Two small gearmotors in a camera head, one for roll and one for tilt, each need a pinion on a 3 mm shaft with a flat 0.5 deep. One pinion meshes at 26 mm centres with a 48-tooth brass gear, the other at 18.8 mm with a 30-tooth brass gear; both gears are module 0.8, 20° and 4 mm wide. The motor gives 0.25 N m at 12 rpm, in both directions; a knock can load the teeth with 52 N. The same piece should serve both places, in a dry, greased room, 600 a year in all.

Both centre distances give the same answer: 26 / 0.4 - 48 = 17 and 18.8 / 0.4 - 30 = 17 teeth. So one piece serves both motors.

The motor puts 0.25 / 0.0068 = 37 N on the teeth, and a knock 52 N. On a 4 mm face that bends them at about 52 / (4 × 0.8 × 0.3) = 54 MPa, which is low. Wear decides the material instead: each pinion tooth meets the mesh more often than a tooth of the larger gear, so the pinion is the harder partner, 303 stainless against brass. It is turned and hobbed; the bore with its flat is wire-eroded from a 1.5 mm hole, since a 3.03 drill would take the flat away.

The bore is 3.03 with a flat that matches the shaft's, so the flat carries the torque and the pinion slides on without force on the small gearhead. A retaining adhesive keeps it in place. There is no hub: 4.3 mm of metal between bore and tooth root is plenty, and the pinion stays as wide as its mates.

CAD program (CadQuery, mm):

```python
"""Motor pinion."""

import math
import cadquery as cq

RIGHT, LEFT = -1, 1
BACKLASH = 0.08
HEAD_M = 0.8
HEAD_FACE = 4
PINION_Z = 17
MINI_SHAFT = (3, 11.5)
MINI_FLAT = (0.5, 8)


def half_tooth(module, teeth, radius, backlash):
    """Half the angle that a 20 degree involute tooth covers at a radius."""
    pitch, pressure = module * teeth / 2, math.radians(20)
    at = math.acos(min(1, pitch * math.cos(pressure) / radius))
    return (math.pi * module / 2 - backlash) / (2 * pitch) + math.tan(pressure) - pressure - math.tan(at) + at


def spur_outline(module, teeth):
    pitch = module * teeth / 2
    root, tip = pitch - 1.25 * module, pitch + module
    start = pitch * math.cos(math.radians(20))

    def at(k, side, radius):
        angle = 2 * math.pi * k / teeth + side * half_tooth(module, teeth, radius, BACKLASH)
        return radius * math.cos(angle), radius * math.sin(angle)

    outline = cq.Workplane("XY").moveTo(*at(0, RIGHT, root))
    for k in range(teeth):
        if k > 0:
            outline = outline.lineTo(*at(k, RIGHT, root))
        outline = (
            outline.lineTo(*at(k, RIGHT, start))
            .threePointArc(at(k, RIGHT, pitch), at(k, RIGHT, tip))
            .lineTo(*at(k, LEFT, tip))
            .threePointArc(at(k, LEFT, pitch), at(k, LEFT, start))
            .lineTo(*at(k, LEFT, root))
        )
    return outline.close()


def pinion_bore():
    """Slides on the motor's shaft, whose flat drives it."""
    r = MINI_SHAFT[0] / 2 + 0.015
    flat = r - MINI_FLAT[0]
    half = math.sqrt(r**2 - flat**2)
    return (
        cq.Workplane("XY")
        .moveTo(flat, -half)
        .lineTo(flat, half)
        .threePointArc((-r, 0), (flat, -half))
        .close()
    )


pinion = spur_outline(HEAD_M, PINION_Z).extrude(HEAD_FACE)
pinion = pinion.cut(pinion_bore().extrude(HEAD_FACE))

result = pinion
```
